When the wearer of a walking seat squats, a brace pushes this piece down a track in the plastic shank until it lands and carries the load.

Datum: the axis of the pin that joins it to the brace; y forward, z up.
- Brace toe: 12 mm round, 18 wide, with a 4 mm pin, 24 long, fast in it. It rocks by up to 12°.
- Track: a wall 8.85 ahead; two rails whose front faces are 4.7 ahead and whose inner edges are at x ±14.8; side walls 35.8 apart at the bottom. It widens upward by about half a degree a side.
- It lands either on a floor or on a movable block that reaches forward only to y 5.5. The pin must then stand 10.5 above either. Drawn back to free the floor, the block stands right behind this piece, with its front at y -7.5.
- Load on the floor 3.2 kN down and 0.33 kN forward; on the block 2.2 kN down and 0.42 kN forward. A hard sit doubles these. Stroke 66 mm.
- No grease; water and dust.
- 40,000 a year.

It slides dry on glass-filled plastic, so I mould it in acetal.

The load must not go through the 4 mm pin. The toe therefore sits in a cradle of 6.05 mm radius, while the pin's hole is 4.4 mm: the toe bears first, and the pin only lifts the slider on rising. The cradle supports 18 × 11.3 mm, so 3,220 / 203 = 16 MPa, and briefly 32. Acetal bears 15 to 20 for long, so creep needs a test. The cradle is open above and behind, for the brace to enter and rock.

Two wings, 35.5 mm across, run between the front wall and the rails and keep the slider square. They taper like the track. The body behind them is 24.8 mm wide and passes between the rails.

The sole lies 10.5 mm under the pin. Ahead of y 5.3 it is cored out 6 mm deep, because the block does not reach there.

CAD program (CadQuery, mm):

```python
"""Slider."""

from math import radians, sqrt, tan
import cadquery as cq

DRAFT = 0.6
PLAY = 0.25
TOE_R, TOE_W, DOWEL_D, DOWEL_L = 6, 18, 4, 24  # ISO 8742
SLIDER_Y, SLIDER_BACK, SLIDER_SOLE, SLIDER_TOP = -32, -38.3, 10.5, 6.5
TUBE_W = 43
BORE_W = 35.8
PARTITION_T = 2.9
RAIL_Y = -27.3
BLOCK_Y = -26.5
TAIL_BACK = -20
PARTITION_Y = (TAIL_BACK - PLAY - PARTITION_T, TAIL_BACK - PLAY)


def slope(length, angle=DRAFT):
    return length * tan(radians(angle))


def outline(z, inset=0):
    """The slider's outline at height z, drawn in by inset."""
    half = DOWEL_L / 2 + 0.4 - inset
    wing = BORE_W / 2 - 0.15 - inset
    back = SLIDER_BACK - SLIDER_Y - slope(SLIDER_SOLE + SLIDER_TOP) + inset
    heel = RAIL_Y + 0.05 - SLIDER_Y + inset
    front = PARTITION_Y[0] - 0.05 - SLIDER_Y - inset
    r, tip = 1.5 - inset, 0.6 - inset
    return (
        cq.Workplane("XY", origin=(0, 0, z))
        .moveTo(-half + r, back)
        .lineTo(half - r, back)
        .tangentArcPoint((half, back + r), relative=False)
        .lineTo(half, heel)
        .lineTo(wing - tip, heel)
        .tangentArcPoint((wing, heel + tip), relative=False)
        .lineTo(wing, front - tip)
        .tangentArcPoint((wing - tip, front), relative=False)
        .lineTo(-wing + tip, front)
        .tangentArcPoint((-wing, front - tip), relative=False)
        .lineTo(-wing, heel + tip)
        .tangentArcPoint((-wing + tip, heel), relative=False)
        .lineTo(-half, heel)
        .lineTo(-half, back + r)
        .tangentArcPoint((-half + r, back), relative=False)
        .close()
        .val()
    )


def cradle():
    """The room for the brace's toe, open above and behind."""
    r, x, back = TOE_R + 0.05, TOE_W / 2 + PLAY + 0.1, SLIDER_BACK - SLIDER_Y - 1
    floor = -TOE_R / 2
    walls = (
        cq.Workplane("XY", origin=(0, 0, SLIDER_TOP))
        .rect(2 * x, 2 * TOE_W)
        .extrude(-3 * TOE_R, taper=DRAFT)
    )
    return (
        cq.Workplane("YZ")
        .moveTo(r, 0)
        .lineTo(r + 0.1, SLIDER_TOP + 1)
        .lineTo(back, SLIDER_TOP + 1)
        .lineTo(back, floor)
        .lineTo(-sqrt(r**2 - floor**2), floor)
        .threePointArc((0, -r), (r, 0))
        .close()
        .extrude(TOE_W, both=True)
        .intersect(walls)
    )


def make_slider():
    """About its pin. The wings taper like their track between partition and rails, and the brace's toe bears in the cradle."""
    half = DOWEL_L / 2 + 0.4
    body = cq.Solid.makeLoft(
        [outline(SLIDER_TOP), outline(-SLIDER_SOLE, slope(SLIDER_SOLE + SLIDER_TOP))]
    )
    slider = cq.Workplane(obj=body).cut(cradle())

    # cored out ahead of the stop block
    y0, y1 = BLOCK_Y - SLIDER_Y - 0.2, TOE_W
    core = (
        cq.Workplane("XY", origin=(0, (y0 + y1) / 2, -SLIDER_SOLE))
        .sketch()
        .rect(2 * (half - 0.6), y1 - y0)
        .vertices()
        .fillet(1)
        .finalize()
        .extrude(TOE_R, taper=1)
    )
    pin = cq.Workplane("YZ").circle((DOWEL_D + 0.4) / 2).extrude(TUBE_W, both=True)
    return slider.cut(core).cut(pin)


result = make_slider()
```
